- Link between the roll axis (J4, along x) and the bend axis (J5, along y) of a robot's wrist. Two bevel pairs meet inside, up to 69 mm across.
- Datum: the point where both axes cross.
- J4 reducer: output face at x = −228 mm. J5 reducer: output face at y = −56 mm. Each has a 150 mm pilot, nine M10 screws on a 106 mm circle and a 10 mm pin at 53 mm radius.
- Shaft bearings along x: 75 mm outside, from x = −51.5 mm (shim included) back to the J4 face.
- Far side of J5: bearing 80 mm outside and 16 mm wide, with a seal 62 mm outside and 7 mm wide behind it.
- Room: between cheeks 126 mm apart, at y = −62 and 64 mm, with a bridge 92 mm from the J5 axis, but only 88 mm from it between y = −62 and −53 mm. From y = −30 mm to the far cheek, a 68 mm boss on the bridge comes within 70 mm of that axis. J5 swings 125° each way from straight.
- Zero marks: with J4 and J5 at zero, a gauge with two 4 mm pins joins a hole in this part to one in its neighbour. The forearm's is at x = −290 mm, 122 mm above the J4 axis; the yoke's is at y = −72 mm, 116 mm above the J5 axis.
- Peak torque: 1,950 N m on J4, 1,900 N m on J5.
- Wetted by spilt drinks; holds grease. 200 a year.

Two round seats at right angles, joined by a hollow neck, suit a cored casting. A356 keeps weight down at the end of the arm.

The neck is 100 × 96 mm outside. Round the 75 mm bearing bore that leaves at least 10.5 mm of wall. The drum on the J5 axis is 130 mm across, 166 mm at the reducer's seat, and 120 mm long overall, so it swings between the cheeks with 2 mm or more to spare. Its cored room is 94 mm across, for the bevel gears.

Peak J4 torque puts 1,950 / (9 × 0.053) = 4.1 kN on each screw. Aluminium threads are weak, so the M10 threads are 23 mm deep. One reamed hole on each face takes the pin that clocks the reducer.

The casting is milled and bored from three sides. The long bore is finished from the J4 face, in line with that reducer's pilot. Two M10 ports let grease in and out, and the outside is painted.

The model, in build123d:

```python
"""Wrist housing."""

import math
from functools import cache
from typing import NamedTuple
from build123d import *

FOREARM_LENGTH = 1730
STOCK = 3  # on the machined faces of castings
LEAD_IN = 0.5
SHIM = 0.5  # picked from 0.3 to 0.7 to set the mesh of a mitre gear
MARK_D, MARK_DEPTH = 4, 6  # zero marks: a two-pin gauge enters the pair across a joint only at its zero
PLUG_THREAD = 13  # every grease room has an inlet and an outlet, plugged M10
PITCH = {3: 0.5, 4: 0.7, 5: 0.8, 6: 1, 8: 1.25, 10: 1.5, 12: 1.75, 16: 2, 20: 2.5, 30: 2, 45: 1.5}
BEARINGS = {6004: (20, 42, 12), 6009: (45, 75, 16), 6010: (50, 80, 16), 6202: (15, 35, 11), 6804: (20, 32, 7), 6820: (100, 125, 13), 6908: (40, 62, 12), 6910: (50, 72, 12), 6915: (75, 105, 16)}  # all sealed, 2RS
SEALS = {"Shaft": (100, 120, 12), "Sleeve": (75, 100, 10), "J4 gear": (50, 65, 8), "J5 gear": (40, 47, 4), "Cartridge": (50, 62, 7)}  # radial lip seals


def polar(radius, angle, centre=(0, 0)):
    return centre[0] + radius * math.cos(math.radians(angle)), centre[1] + radius * math.sin(math.radians(angle))


def circle_of(d, count, start=0, centre=(0, 0)):
    return [polar(d / 2, start + 360 * k / count, centre) for k in range(count)]


def groups_of(rows, centre=(0, 0)):
    """A carrier's screws: three groups between its cranks, from rows of (circle, angles)."""
    return [polar(d / 2, post + a, centre) for post in (60, 180, 300) for d, angles in rows for a in angles]


BELL_FACE = 1450
J4_SEAT = BELL_FACE - FOREARM_LENGTH
J5_SEAT = -108
FORK_Y = (-62, 64)
WRIST_DRUM_R = 65


class Reducer(NamedTuple):
    """A two-stage cycloidal reducer with its main bearings. The case's seat is z = 0, the input comes from -z."""
    flange_d: float
    flange_t: float
    case_d: float
    back: float
    out: float  # the carrier's face
    out_d: float
    ball: float  # section of a main bearing
    discs: tuple
    planets: tuple
    crank_r: float
    sun_d: float
    hollow: float
    case_screw: int
    case_spots: list
    carrier_screw: int
    carrier_rows: list
    dowel: tuple  # in the carrier's face: diameter, radius
    ratio: float
    kg: tuple  # case, carrier, bearing, disc, crank


WRIST_REDUCER = Reducer(228, 26, 174, 14, 52, 150, 10, (0, 24), (-24, -16), 50, 62, 64, 8, circle_of(208, 8, 22.5), 10, [(106, (-21, 0, 21))], (10, 53), 31, (5.6, 3.8, 0.35, 0.74, 0.15))
RECESS = 5  # a carrier's pilot in its link
J4_FACE, J5_FACE = J4_SEAT + WRIST_REDUCER.out, J5_SEAT + WRIST_REDUCER.out


def point(axis, level, at=(0, 0)):
    """The point at level along an axis; at holds the other two coordinates, in the order x, y, z."""
    others = list(at)
    others.insert("XYZ".index(axis[-1]), level)
    return Vector(*others)


def way(name):
    return point(name, -1 if name[0] == "-" else 1)


def facing(name, level, at=(0, 0)):
    """The place on a face that looks the named way."""
    return Plane(point(name, level, at), (0, 1, 0) if name[-1] == "X" else (1, 0, 0), way(name)).location


def rounded(points):
    """The corners of a polygon: (u, v) stays sharp, (u, v, radius) becomes the start, middle and end of an arc."""
    corners = []
    for before, here, after in zip(points[-1:] + points[:-1], points, points[1:] + points[:1]):
        if len(here) < 3 or not here[2]:
            corners.append([tuple(here[:2])])
            continue
        p = Vector(*here[:2])
        a, b = (Vector(*before[:2]) - p).normalized(), (Vector(*after[:2]) - p).normalized()
        half = math.radians(a.get_angle(b)) / 2
        leg, sag = here[2] / math.tan(half), here[2] / math.sin(half) - here[2]
        corners.append([(q.X, q.Y) for q in (p + a * leg, p + (a + b).normalized() * sag, p + b * leg)])
    return corners


def oblong(us, vs, radius=0):
    return rounded([(us[0], vs[0], radius), (us[1], vs[0], radius), (us[1], vs[1], radius), (us[0], vs[1], radius)])


def sketch(corners, place=lambda at: Vector(*at)):
    edges = []
    for corner, following in zip(corners, corners[1:] + corners[:1]):
        if len(corner) == 3:
            edges.append(Edge.make_three_point_arc(*map(place, corner)))
        if math.dist(corner[-1], following[0]) > 1e-6:
            edges.append(Edge.make_line(place(corner[-1]), place(following[0])))
    return Face(Wire(edges))


def prism(axis, corners, start, end, edge=0, mode=Mode.ADD):
    """An outline extruded along an axis; edge rounds both rims."""
    with BuildPart(mode=Mode.PRIVATE) as feature:
        extrude(sketch(corners, lambda at: point(axis, start, at)), end - start, way(axis))
        if edge:
            rims = feature.edges().group_by(Axis((0, 0, 0), way(axis)))
            fillet(rims[0] + rims[-1], edge)
    add(feature.part, mode=mode)


def block(xs, ys, zs, edge=0, mode=Mode.ADD):
    with BuildPart(mode=Mode.PRIVATE) as feature:
        extrude(sketch(oblong(xs, ys), lambda at: point("Z", zs[0], at)), zs[1] - zs[0], way("Z"))
        if edge:
            fillet(feature.edges(), edge)
    add(feature.part, mode=mode)


def spin(axis, profile, at=(0, 0), mode=Mode.ADD):
    """A profile of (radius, level) or (radius, level, fillet) revolved about an axis."""
    with BuildPart(mode=Mode.PRIVATE) as feature:
        revolve(sketch(rounded(profile), lambda p: point(axis, p[1], (at[0] + p[0], at[1]))), Axis(point(axis, 0, at), way(axis)))
    add(feature.part, mode=mode)


def cylinder(axis, d, start, end, at=(0, 0)):
    return Solid.make_cylinder(d / 2, abs(end - start), Plane(facing("+" + axis[-1], min(start, end), at)))


def rod(axis, d, start, end, spots=((0, 0),), mode=Mode.ADD):
    add([cylinder(axis, d, start, end, at) for at in spots], mode=mode)


def hole(axis, d, start, end, spots=((0, 0),)):
    rod(axis, d, start, end, spots, Mode.SUBTRACT)


class Bore(NamedTuple):
    """A milled round face or recess; inside "open" there is air. A fit is finished to H7 and has a lead-in."""
    way: str
    top: float
    floor: float
    d: float
    spots: tuple = ((0, 0),)
    open: float = 0
    fit: bool = False


class Flat(NamedTuple):
    """A milled oblong face or pocket."""
    way: str
    top: float
    floor: float
    us: tuple
    vs: tuple
    radius: float = 10


class Drill(NamedTuple):
    """A drilled hole; kind "flat" is a counterbore or spot face, "ream" a pin hole."""
    way: str
    top: float
    floor: float
    d: float
    spots: tuple = ((0, 0),)
    kind: str = "point"


class Tap(NamedTuple):
    """A tapped hole; its core hole ends at "drilled", or three pitches under the thread."""
    way: str
    top: float
    floor: float
    d: int
    spots: tuple = ((0, 0),)
    drilled: float = None

    @property
    def core(self):
        return Drill(self.way, self.top, self.floor + math.copysign(3 * PITCH[self.d], self.floor - self.top) if self.drilled is None else self.drilled, self.d - PITCH[self.d], self.spots)


def sunk(side, face, depth):
    """The level at a depth under a face that looks to that side."""
    return face - depth * int(side[0] + "1")


def grease_port(side, face, spots, room):
    return Tap(side, face, sunk(side, face, PLUG_THREAD), 10, spots, room)


def zero_mark(side, face, *spots):
    return Drill(side, face, sunk(side, face, MARK_DEPTH), MARK_D, spots, "ream")


def dowel_hole(reducer, side, face, centre=(0, 0), angle=0):
    """For the dowel that clocks a link to a reducer's carrier."""
    d, radius = reducer.dowel
    return Drill(side, face, sunk(side, face, d + 1), d, [polar(radius, angle, centre)], "ream")


def machine(cuts):
    small = []
    for cut in cuts:
        axis = cut.way[1]
        if isinstance(cut, Flat):
            prism(axis, oblong(cut.us, cut.vs, cut.radius), cut.top, cut.floor, mode=Mode.SUBTRACT)
            continue
        r, down = cut.d / 2, math.copysign(1, cut.floor - cut.top)
        wall = [(r, cut.top), (r, cut.floor)]
        if isinstance(cut, Tap) and cut.core.floor != cut.floor:
            wall += [(cut.core.d / 2, cut.floor), (cut.core.d / 2, cut.core.floor)]
        if isinstance(cut, Bore) and cut.fit:
            wall[:1] = [(r + LEAD_IN, cut.top), (r, cut.top + down * LEAD_IN)]
        with BuildPart(mode=Mode.PRIVATE) as tool:
            spin(axis, [(0, cut.top), *wall, (0, wall[-1][1])])
        tools = [Pos(point(axis, 0, at)) * tool.part for at in cut.spots]
        if isinstance(cut, Bore):
            add(tools, mode=Mode.SUBTRACT)
        else:
            small += tools
    if small:
        add(small, mode=Mode.SUBTRACT)


NECK_END, HOUSING_SIDE = J4_FACE - RECESS, J5_FACE - RECESS + 1
J5_CARRIER_SCREWS = [(-u, v) for u, v in groups_of(WRIST_REDUCER.carrier_rows)]  # turned to miss the neck's bore
LARGE_MITRE = (2.5, 26, 12, 40, 54, 52)
NECK_BEARINGS = (LARGE_MITRE[-1], 119)
DRUM_END = FORK_Y[1] - 4
SUPPORT_SEAT = DRUM_END - BEARINGS[6010][2]  # this bearing carries the yoke's second cheek
CARTRIDGE_SEAL_Y = SUPPORT_SEAT - 0.5 - SEALS["Cartridge"][2]  # the seal behind it holds the mitres' grease


@cache
def wrist_casting():
    with BuildPart() as housing:
        spin("X", [(0, NECK_END - STOCK), (88, NECK_END - STOCK), (90, -194, 5), (62, -184, 10), (46, -160), (0, -160)])
        prism("X", oblong((-50, 50), (-48, 48), 30), -185, 0)
        spin("Y", [(0, HOUSING_SIDE - STOCK), (83, HOUSING_SIDE - STOCK), (83, -42, 5), (WRIST_DRUM_R, -35, 6), (WRIST_DRUM_R, 40, 10), (54, DRUM_END, 4), (0, DRUM_END)])
        block((-222, -196), (-16, 16), (70, 106), 4)  # mastering lug
        spin("X", [(0, NECK_END - 10), (34.5, NECK_END - 10), (34.5, -27), (29, -24), (29, 0), (0, 0)], mode=Mode.SUBTRACT)
        hole("Y", 66, HOUSING_SIDE - 10, -24)
        spin("Y", [(0, -30), (31, -30), (31, -20), (47, -20, 8), (47, 24, 8), (28, 33), (28, 70), (0, 70)], mode=Mode.SUBTRACT)
    return housing.part


WRIST_CUTS = [
    Bore("-Y", HOUSING_SIDE - STOCK, HOUSING_SIDE, 170, open=60),
    Bore("-Y", HOUSING_SIDE, J5_FACE, WRIST_REDUCER.out_d, open=60, fit=True),
    Bore("-Y", J5_FACE, -21.5, 72),
    Tap("-Y", J5_FACE, J5_FACE + 23, 10, J5_CARRIER_SCREWS, J5_FACE + 26),
    dowel_hole(WRIST_REDUCER, "-Y", J5_FACE, angle=180),
    Bore("+Y", DRUM_END, SUPPORT_SEAT, BEARINGS[6010][1], open=54, fit=True),
    Bore("+Y", SUPPORT_SEAT, SUPPORT_SEAT - 0.5, 73, open=54),
    Bore("+Y", SUPPORT_SEAT - 0.5, CARTRIDGE_SEAL_Y, SEALS["Cartridge"][1], open=54, fit=True),
    Bore("-X", NECK_END - STOCK, NECK_END, 180, open=60),
    Bore("-X", NECK_END, J4_FACE, WRIST_REDUCER.out_d, open=60, fit=True),
    Bore("-X", J4_FACE, -27, 71, open=69),
    Bore("-X", J4_FACE, SHIM - NECK_BEARINGS[0], BEARINGS[6009][1], open=71, fit=True),
    Tap("-X", J4_FACE, J4_FACE + 23, 10, groups_of(WRIST_REDUCER.carrier_rows)),
    dowel_hole(WRIST_REDUCER, "-X", J4_FACE),
]
WRIST_PORTS = [grease_port("+X", WRIST_DRUM_R, [(10, 0)], 28), grease_port("-Z", -WRIST_DRUM_R, [(0, 10)], -28)]
WRIST_JIG = [*WRIST_PORTS, zero_mark("+Z", 106, (-209, 0)), zero_mark("+Z", WRIST_DRUM_R, (0, 0))]

with BuildPart() as housing:
    add(wrist_casting())
    machine(WRIST_CUTS + WRIST_JIG)

result = housing.part
```
